A valve actuator's shaft is stopped at 0 and 90 degrees by a cam that strikes two M6 screws. The cam slides onto a shaft section with five flats, 16.4 mm across, and one round land of 18.5 mm diameter. It stands on a shoulder, with a thrust face 11 mm above that, and needs 0.5 mm of float.

The screws point along one direction, 9.5 mm either side of the shaft axis and 7 mm above the shoulder. Their tips end 10 mm short of the axis, and each can be set to shift its stop by 5 degrees. The harder stop takes 2,570 N at 90 degrees and about 3,900 N when set to 85, without cushioning. The cam must be able to turn right round inside a 33 mm bore, in greased, possibly damp air. Quantity: 10,000 a year.

The outline has two lobes, with their stop faces at right angles, and a keyed hole, which would take slow milling from bar. Investment casting in 304 stainless gives the outline directly; only the hole is sized with a broach.

Each lobe has a flat face 10 mm from the axis and reaches out to 13 mm. The lobes are 10 mm thick, so the screw's whole tip bears on metal. With their corners rounded to 1 mm, they sweep a 16 mm radius inside the 16.5 mm available.

The ring between them has an 11.3 mm radius. At the screw's inner edge, 6.5 mm from the axis, it reaches only 9.2 mm and so passes the tip. That leaves 2 mm of wall at the round land and at the corners between the flats, the thinnest places, which need a test at full load. The ring is 10.5 mm high for the float, and the hole has 0.1 mm of play and a chamfered mouth to find the shaft. The hole also lets the cam on upside down, and a lobe would then meet the wrong screw at 0 degrees and block the swing to 90. So the chamfered mouth must face the shoulder, with the ring's 0.5 mm step above the lobes on top.

CAD program (build123d, mm):

```python
"""Stop cam. The face on -y meets the right stop screw at 0 degrees; the face on -x meets the left one at 90."""

from math import acos, atan2, cos, hypot, radians, sin, sqrt
from build123d import *

THRUST_FACE_Z = 65
TEETH_TO = 52.5
CAM_SEAT_D = 18.5
CAM_FLATS = 16.4
MASTER_ANGLE = 90
BUSH_FLANGE_T = 1.5
END_FLOAT = 0.5
CAM_R, CAM_FACE, CAM_REACH, CAM_TIP_R, CAM_ROOT_R, CAM_LOBE_T = 11.3, 10, 13, 1, 2, 10  # the whole tip of a stop screw bears on its lobe
CAM_FIT, CAM_LEAD = 0.1, 0.4
CAM_H = THRUST_FACE_Z - BUSH_FLANGE_T - END_FLOAT - TEETH_TO
UP = (Align.CENTER, Align.CENTER, Align.MIN)


def cam_flats(flats):
    """A hexagon's corners, clockwise, with the side at the master land left out: its two neighbours run on until they meet."""
    spots = [(flats, 0), *[(flats / sqrt(3), -90 - 60 * k) for k in range(4)]]
    return [(r * cos(radians(MASTER_ANGLE + a)), r * sin(radians(MASTER_ANGLE + a))) for r, a in spots]


def cam_seat(play=0.0):
    """The section on which the cam sits; it fits at one angle only, but either way up."""
    with BuildSketch() as seat:
        Circle((CAM_SEAT_D + play) / 2)
        Polygon(*cam_flats(CAM_FLATS + play)[::-1], align=None, mode=Mode.INTERSECT)
    return seat.sketch


stock = 0.0

tangent = atan2(-CAM_FACE, CAM_REACH) + acos(CAM_R / hypot(CAM_REACH, CAM_FACE))
lobe = [(0, 0), (0, -CAM_FACE), (CAM_REACH, -CAM_FACE), (CAM_R * cos(tangent), CAM_R * sin(tangent))]
hole, mouth = cam_seat(CAM_FIT - 2 * stock), cam_seat(CAM_FIT + 2 * CAM_LEAD)
with BuildPart() as cam:
    Cylinder(CAM_R, CAM_H, align=UP)
    with BuildSketch() as lobes:
        Polygon(*lobe, align=None)
        Polygon(*[(y, x) for x, y in lobe[::-1]], align=None)
        fillet(lobes.vertices().sort_by_distance((0, 0, 0))[-2:], CAM_TIP_R)
        Circle(CAM_R)
        fillet([v for v in lobes.vertices() if abs(min(v.X, v.Y) + CAM_FACE) < 0.01 and hypot(v.X, v.Y) < CAM_R + 0.01], CAM_ROOT_R)
    extrude(amount=CAM_LOBE_T)
    with BuildSketch():
        add(hole)
    extrude(amount=CAM_H, mode=Mode.SUBTRACT)
    with BuildSketch():
        add(mouth)
    extrude(amount=CAM_LEAD + stock, taper=45, mode=Mode.SUBTRACT)

result = cam.part
```
